On a short sieve conveyor, sprouts of 20 to 45 mm must not fall between the belt's edges and the side walls. The belt is 250 mm wide and runs midway between walls 290 mm apart; its upper face lies 59 mm above the drive drum's axis. The walls and end plates rise at least 100 mm above that axis. Drive and tail axes are 320 mm apart, and a cross bar centred 290 mm from the drive axis closes the tail end by butting against this part on both sides. Twelve are needed a year, two per machine. They see wet leaves and dirt, and no more load than falling crop.

Beside the belt there is an open gap of (290 − 250) / 2 = 20, just wide enough for the smallest sprout. The guide has to cover it without touching the belt.

I use a square box section, 25 × 25 × 2, in S235. Against the wall, its width of 25 bridges the gap and laps the belt by 5. It sits 3 above the belt's face, so the belt runs free and a 20 mm sprout can't get under. Its top is then 87 above the drum's axis, below the top of the end plates, so it can be welded along its whole length.

It is 315 long, from the drive drum's axis to just past the cross bar. A flat strip would also cover the gap, but the box gives the cross bar an upright face to butt against. It is sawn square and painted after welding.

The model, in CadQuery:

```python
"""Side sieve guide. z runs level toward the tail and y is up; the origin is the middle of the section, 74.5 straight above the drive drum's axis."""

import cadquery as cq

GUIDE = ("box", 25, 25, 2)
SIDE_SIEVE_L = 320

_, w, h, wall = GUIDE
length = SIDE_SIEVE_L - 5

outer = cq.Workplane("XY").rect(w, h).extrude(length).edges("|Z").fillet(1.5 * wall)
bore = (
    cq.Workplane("XY")
    .rect(w - 2 * wall, h - 2 * wall)
    .extrude(length)
    .edges("|Z")
    .fillet(0.5 * wall)
)

result = outer.cut(bore)
```
